The hand of a palletizing robot needs its main housing. Zero is the wrist centre; y is the tilt axis.

At y = 80 mm it is bolted to the tilt reducer's turning case: 152 mm pilot, sixteen M8 on 175 mm. That is its only support. At 144 mm forward it holds the tool reducer: 112 mm pilot, twelve M5 on 122 mm.

On the other side, two bearing cartridges lie parallel to y, at 0 and 94 mm forward. They have 45 mm spigots, 39 mm long, and flanges seated at y = −68 mm with four M5 on 59 mm. Their gears, 116 and 80 mm across, run in grease from y = −80 to −94 mm under a cover. Inside, a pair of 43 mm mitre gears joins the forward shaft to the tool reducer; their axes cross at y = 0.

The wrist stands still inside: 116 mm round the tilt axis from y = −55 to 22 mm, then growing to 146 mm up to 54 mm. Its 92 mm neck points back, and the hand swings ±125°. Load 550 N m. 300 a year.

The housing grips the wrist like a fork, with the reducer's yoke on one side and a gear case on the other. Ductile iron cast in a pack of cores gives that in one piece, milled from three sides.

The yoke is 192 mm wide, so 8.5 mm of iron lies beyond the screw circle, and 22 mm thick for the threads. Round the wrist's head the housing leaves at least 3 mm.

The gear case follows the two wheels with 2 mm of air. Its 11 mm wall carries eight M4 threads for the cover. The forward cartridge stands in a long boss, so its seat is 42 mm deep. The one on the tilt axis passes through a 10 mm wall and on into the wrist.

The front barrel is 132 mm across. At the ends of the swing its grease inlet passes the neck with less than 3 mm to spare, so that boss tapers to 16 mm and stands only 2 mm proud.

CAD program (CadQuery, mm):

```python
"""Tilt housing. Zero is the wrist centre; x points back, so what lies forward has a negative x. J5 is the tilt axis, J6 the tool's."""

import math
import cadquery as cq

STOCK = 3  # machining allowance of the castings
LEAD = 0.5  # lead-in chamfer of turned pieces and seats
RAMP = 1.7  # length of the 30 degree lead-in where an O-ring enters
PITCH = {4: 0.7, 5: 0.8, 8: 1.25}
TAP_DRILL = {4: 3.3, 5: 4.2, 8: 6.8}
PLUG = 10  # thread of the DIN 906 taper plugs
NOTCH = 8  # width of the zero notches


def on_x(x, y=0, z=0, way=1):
    return cq.Plane((x, y, z), (0, 1, 0), (way, 0, 0))


def on_y(y, x=0, z=0, way=1):
    return cq.Plane((x, y, z), (1, 0, 0), (0, way, 0))


def on_z(z, x=0, y=0, way=1):
    return cq.Plane((x, y, z), (1, 0, 0), (0, 0, way))


def polar(r, angle):
    return r * math.cos(math.radians(angle)), r * math.sin(math.radians(angle))


def ring(circle, count):
    """A bolt circle, straddling the axes."""
    return [polar(circle / 2, 180 / count + 360 * k / count) for k in range(count)]


def tangents(circles):
    """The straight runs of a belt laid anticlockwise round circles (u, v, r)."""
    runs = []
    for (u0, v0, r0), (u1, v1, r1) in zip(circles, [*circles[1:], circles[0]]):
        way = math.atan2(v1 - v0, u1 - u0) + math.asin((r0 - r1) / math.hypot(u1 - u0, v1 - v0))
        s, c = math.sin(way), math.cos(way)
        runs.append(((u0 + r0 * s, v0 - r0 * c), (u1 + r1 * s, v1 - r1 * c), (c, s)))
    return runs


def belt(plane, circles):
    runs = tangents(circles)
    sketch = cq.Workplane(plane).moveTo(*runs[0][0])
    for (_, end, _), (after, _, _) in zip(runs, [*runs[1:], runs[0]]):
        sketch = sketch.lineTo(*end).tangentArcPoint(after, relative=False)
    return sketch.close()


def oblong(u0, u1, v0, v1, r):
    return [(u0 + r, v0 + r, r), (u1 - r, v0 + r, r), (u1 - r, v1 - r, r), (u0 + r, v1 - r, r)]


def grown(circles, by):
    return [(u, v, r + by) for u, v, r in circles]


def spin(plane, profile):
    """A profile of (radius, height) revolved about the plane's normal."""
    section = cq.Plane(plane.origin, plane.xDir, plane.yDir * -1)
    return cq.Workplane(section).polyline(profile).close().revolve(360, (0, 0, 0), (0, 1, 0))


def drilled(plane, points, d, depth, over=1):
    """Drilled holes. The plane is their mouth, with its normal out of the metal."""
    return cq.Workplane(plane).workplane(offset=over).pushPoints(points).circle(d / 2).extrude(-depth - over)


def tapped(plane, points, size, length, depth=None):
    core = drilled(plane, points, TAP_DRILL[size], depth or length + 3 * PITCH[size])
    return drilled(plane, points, size, length).union(core)


def seat(plane, d, depth, lead=RAMP, angle=30):
    """A milled round seat with a lead-in. The plane is the mouth, with its normal out of the metal."""
    r, over = d / 2, STOCK + 1
    mouth = r + lead * math.tan(math.radians(angle))
    return spin(plane, [(0, -depth), (r, -depth), (r, -lead), (mouth, 0), (mouth, over), (0, over)])


def notch(floor, angle, r0, r1, height):
    """A zero notch along a radius. With the axis at zero, a gauge plate goes into the notches of both links."""
    return belt(floor, [(*polar(r, angle), NOTCH / 2) for r in (r0 + NOTCH / 2, r1)]).extrude(height)


J5_PILOT, J6_PILOT = 152, 112  # of the reducers
HUB_R = 58
BARREL_R = 73
J5_OUT, J5_LIP = 50, 4  # the J5 reducer stands on its carrier, and its case turns with the hand
IDLER = 94  # the J6 idler shaft, ahead of J5
J6_OUT = -186
J6_CASE = J6_OUT + 42
J6_R, YOKE_R, YOKE_IN, J5_CASE = 66, 96, J5_OUT + J5_LIP + 4, J5_OUT + 30  # the yoke is as wide as a reducer that holds the payload
CASE_IN = 58
CASE_FLOOR = 68
CASE_FACE = 84
CASE_OUTLINE = [(-IDLER, 0, 53), (0, 0, 71)]
CASE_ROOM = grown(CASE_OUTLINE, -11)
CASE_SCREWS = [(x + u, v) for x, r, angles in ((0, 65.5, (35, 99)), (-IDLER, 47.5, (101, 150))) for a in angles for s in (-1, 1) for u, v in [polar(r, s * a)]]
CROSS_D, CROSS_SCREWS = 45, ring(59, 4)  # the cartridges of the two cross shafts
CROSS_AT = [(0, 0), (-IDLER, 0)]
IDLER_SCREWS = [(u - IDLER, v) for u, v in CROSS_SCREWS]
J6_FACE, YOKE_FACE, CASE_RIM, CASE_BED = on_x(J6_CASE, way=-1), on_y(J5_CASE), on_y(-CASE_FACE, way=-1), on_y(-CASE_FLOOR, way=-1)
J6_ZERO, J6_PORTS = 270, [on_z(J6_R + 2, -115), on_z(2 - J6_R, -115, way=-1)]  # the notch on top; grease inlet, in a boss, and outlet
CASE_PORTS = [cq.Plane(((start[0] + end[0]) / 2, (2 - CASE_FLOOR - CASE_FACE) / 2, (start[1] + end[1]) / 2), (0, 1, 0), (s, 0, -c))
              for start, end, (c, s) in tangents(CASE_OUTLINE)]  # the same for the gear case

# The casting
barrel = spin(on_x(0), [(0, J6_CASE - STOCK), (J6_R, J6_CASE - STOCK), (J6_R, -116), (J6_R - 5, -103), (41, -88), (23, -75), (0, -75)])
yoke = (
    belt(on_y(J5_CASE, way=-1), [(-116, 32, 18), (-116, -32, 18), (0, 0, YOKE_R)])
    .extrude(J5_CASE - YOKE_IN)
    .faces("<Y").edges().fillet(3)
)
port_boss = spin(J6_PORTS[0], [(0, -12), (13, -12), (8, 0), (0, 0)])  # slim, to pass the wrist's neck at the end of J5
neck = cq.Solid.makeLoft([belt(on_y(y, way=-1), oblong(x, -76, -z, z, 14)).val() for y, x, z in ((26, J6_CASE + 2, 46), (YOKE_IN + 6, -125, 43))])
gear_case = belt(on_y(-CASE_IN, way=-1), CASE_OUTLINE).extrude(CASE_FACE - CASE_IN)
idler_boss = spin(on_y(0, -IDLER), [(0, -CASE_IN - 2), (33, -CASE_IN - 2), (33, -48), (30, -36), (28.5, -14), (28.5, 3), (25, 8), (0, 8)])
screw_bosses = cq.Workplane(on_y(-48, way=-1)).pushPoints(IDLER_SCREWS).circle(6).extrude(CASE_IN + 1 - 48)

body = (
    barrel.union(yoke)
    .union(port_boss)
    .union(neck)
    .union(gear_case)
    .union(idler_boss)
    .union(screw_bosses)
    .cut(spin(on_x(0), [(0, J6_CASE - 10), (53, J6_CASE - 10), (53, -120), (46, -104), (16, -82), (0, -80)]))
    .cut(spin(on_y(0), [(0, 10), (HUB_R + 4, 10), (HUB_R + 5, 19), (BARREL_R - 1, 26), (BARREL_R + 5, 37), (BARREL_R + 5, YOKE_IN), (0, YOKE_IN)]))  # room for the wrist body
    .cut(cq.Workplane(on_y(-27, -IDLER)).circle(47 / 2).extrude(24))
)

# The J6 end
body = (
    body.cut(cq.Workplane(J6_FACE).circle(J6_R + 2).extrude(12))
    .cut(seat(J6_FACE, J6_PILOT, 21))
    .cut(notch(on_x(J6_CASE + 10, way=-1), J6_ZERO, J6_R - 6, J6_R + 3, 11))
)

# The yoke
body = (
    body.cut(seat(YOKE_FACE, J5_PILOT, J5_CASE - YOKE_IN + 1, LEAD, 45))
    .cut(notch(on_y(YOKE_IN - 1), 0, YOKE_R - 10, YOKE_R + 2, J5_CASE - YOKE_IN + 2))
)

# The gear case
body = (
    body.cut(belt(on_y(-CASE_FLOOR - 2, way=-1), CASE_ROOM).extrude(CASE_FACE - CASE_FLOOR - 1))
    .cut(cq.Workplane(CASE_BED).pushPoints(CROSS_AT).circle(76 / 2).extrude(STOCK + 1))
    .cut(seat(CASE_BED, CROSS_D, CASE_FLOOR - CASE_IN + 1))
    .cut(seat(on_y(-CASE_FLOOR, -IDLER, way=-1), CROSS_D, 42))
)

# Screw holes and grease ports
body = (
    body.cut(tapped(J6_FACE, ring(122, 12), 5, 13))
    .cut(tapped(YOKE_FACE, ring(175, 16), 8, 20, J5_CASE - YOKE_IN + 1))
)
for port in J6_PORTS:
    body = body.cut(drilled(port, [(0, 0)], PLUG, 20, 3))
for port in CASE_PORTS:
    body = body.cut(drilled(port, [(0, 0)], PLUG, 12))
result = (
    body.cut(tapped(CASE_RIM, CASE_SCREWS, 4, 11))
    .cut(drilled(CASE_BED, CROSS_SCREWS, 5, CASE_FLOOR - CASE_IN + 1))
    .cut(tapped(CASE_BED, IDLER_SCREWS, 5, 11))
)
```
